- Body of an LED lamp: it cools two LED boards and spaces a diffuser in front of them.
- x along the lamp, y across it, both from its middle.
- Boards: 240 × 32 × 1.6, centred at x 10, y ±21. M3 screws at x −100, 0, 100 pass through board and body into a flat bracket behind. Each board has a plug at x 124 that a hand must reach with the diffuser on.
- Diffuser: 236 × 80, 2 thick, its back 20 mm in front of the bracket. Three M3 fixings on the centre line, at x −100, 0, 100.
- Heat: 1.3 W, as one string of LEDs is lit at a time.
- Open bay in a dusty room. 24 a year.

With 1.3 W to shed, no fins are needed. The back of a plain channel's web lies on the bracket, so I count only the outer faces of its flanges, 40 × 236 mm or 0.0094 m²; at 10 W/m²K that is a rise of about 14 K even if the bracket takes no heat, which is still mild for LEDs. So I saw stock 80 × 20 × 2 mm channel in 6063 and only drill it.

The section does the rest of the work. Its web is the flat seat for both boards, with 76 mm between the flanges for two boards that span 74 mm. The flanges end 20 mm from the bracket, where the diffuser rests, 16.4 mm in front of the boards, so the light can spread before it gets there.

The length is 236 mm. Set against boards that are shifted by 10 mm, this leaves their last 12 mm outside the channel, with the plugs in the open. Six 3.4 mm holes pass the board screws. Three 4.2 mm holes between the boards take pressed standoffs, which hold the diffuser along its middle.

The model, in build123d:

```python
"""Lamp sink. A stock channel for two LED boards. The diffuser lies on its flanges, and on a row of standoffs between the boards."""

from build123d import *

CLEAR = {3: 3.4, 4: 4.5, 5: 5.5, 6: 6.6}
CLINCH = {3: (4.2, 6.3, 1.5), 4: (5.4, 7.9, 2), 5: (6.4, 8.7, 2)}  # shank, body, height
LAMP_LONG = 236
SINK = (80, 20, 2)  # stock channel
LAMP_SCREW_XS = (-100, 0, 100)
LAMP_ROW = 21
SINK_BOARD_SCREWS = [(x, row) for row in (-LAMP_ROW, LAMP_ROW) for x in LAMP_SCREW_XS]
DIFFUSER_SCREWS = [(x, 0) for x in LAMP_SCREW_XS]

wide, high, thick = SINK
with BuildPart() as piece:
    with BuildSketch(Plane.YZ):
        Rectangle(wide, high, align=(Align.CENTER, Align.MIN))
        with Locations((0, thick)):
            Rectangle(wide - 2 * thick, high, align=(Align.CENTER, Align.MIN), mode=Mode.SUBTRACT)
    extrude(amount=LAMP_LONG / 2, both=True)
    for d, places in ((CLEAR[3], SINK_BOARD_SCREWS), (CLINCH[3][0], DIFFUSER_SCREWS)):
        with Locations(*places):
            Hole(d / 2)

result = piece.part
```
